- Carries the diamond of a retractable scribing pen and passes its force to the latch.
- Datum: the diamond's tip with the point out; distances run rearward.
- Diamond: 0.8 mm across, 2 mm long, its first 1 mm exposed, its back end a 118° cone like a drill's. It is brazed in vacuum at about 850 °C and needs a gap of 0.02 to 0.05 mm.
- Nose: 2.5 mm reamed guide from 4 to 12.
- Return spring, round the rod: 3 mm inside, 3.6 mm outside. Its rear end pushes the rod back from 29 with about 1 N; the bore there is 7 mm.
- Latch: acetal ratchet with a 2.6 mm socket, floor at 90.85. It turns on the rod's end.
- Travel: 5 mm back, 2 mm forward.
- Loads at the tip: 20 N along the axis, 5 N sideways.
- Isopropanol reaches it.
- 20,000 a year, plus any spares.

Stock 2.4 mm wire fits the 2.5 mm guide with 0.1 mm of play, so the length needs no turning. 304 stainless stands isopropanol and the brazing heat. Free over 71 mm, it buckles only near 600 N.

The spring needs a shoulder at 29 mm. Heading the wire makes a collar 4 mm across and 1.2 mm thick from 3.3 mm of wire, 1.4 diameters, an easy upset. It covers the spring's 3.6 mm and clears the 7 mm bore.

The front is turned to a 2 mm cone that ends 1.25 mm across, so the diamond stays in view. A drilled pocket, 0.85 mm wide and 0.8 mm deep to the start of its cone, leaves 0.025 mm a side for braze. The wall at its mouth is 0.2 mm, and the side load puts 5 × 1 / 0.15 = 33 MPa there, low even for softened 304.

The rear end is rounded 0.9 mm, which leaves a flat 0.6 mm across. On so small a face the ratchet turns with little drag.

CAD program (build123d, mm):

```python
"""Rod, rear end up. Its front face is at z = 0, 1 mm behind the diamond's tip."""

from build123d import *

LENGTH = 145
TIP_OUT = 4
RETRACT, OVERTRAVEL = 5, 2
STROKE = RETRACT + OVERTRAVEL
GUIDE_L = 8
DRILL_CONE = 0.3  # height of a 118 degree point in diameters
HEAD_L = 1
SHELL_L = 26
PLUG_AT = LENGTH - HEAD_L
SHELL_AT = PLUG_AT - SHELL_L
LIP_L = 2.5
LIP_AT = SHELL_AT - STROKE - LIP_L
RAMP_H = 1.35
SLEEVE_L = 19.5
LUG_L = 9
SOCKET_L = 9.5
SLEEVE_AT = LIP_AT - SLEEVE_L
RATCHET_AT = SLEEVE_AT + RAMP_H - LUG_L
STONE_OUT = 1
POCKET_D = 0.85
POCKET_L = 0.8
ROD_D, ROD_TIP_D, ROD_CONE_L = 2.4, 1.25, 2
COLLAR_D, COLLAR_L, COLLAR_R = 4, 1.2, 0.2
ROD_END_R = 0.9  # leaves a small face for the ratchet to turn on
ROD_L = RATCHET_AT + SOCKET_L - STONE_OUT
RETURN_AT = TIP_OUT + GUIDE_L
RETURN_L = 17
COLLAR_Z = RETURN_AT + RETURN_L - STONE_OUT

with BuildPart() as rod:
    with BuildSketch(Plane.XZ) as section:
        Polygon((0, POCKET_L + POCKET_D * DRILL_CONE), (POCKET_D / 2, POCKET_L), (POCKET_D / 2, 0), (ROD_TIP_D / 2, 0),
                (ROD_D / 2, ROD_CONE_L), (ROD_D / 2, ROD_L), (0, ROD_L), align=None)
        with Locations((0, COLLAR_Z)):
            Rectangle(COLLAR_D / 2, COLLAR_L, align=Align.MIN)
        fillet(section.vertices().filter_by(lambda corner: abs(corner.Y - COLLAR_Z) < 2 * COLLAR_L), COLLAR_R)
    revolve(axis=Axis.Z)
    fillet(rod.edges().sort_by(Axis.Z)[-1], ROD_END_R)

result = rod.part
```
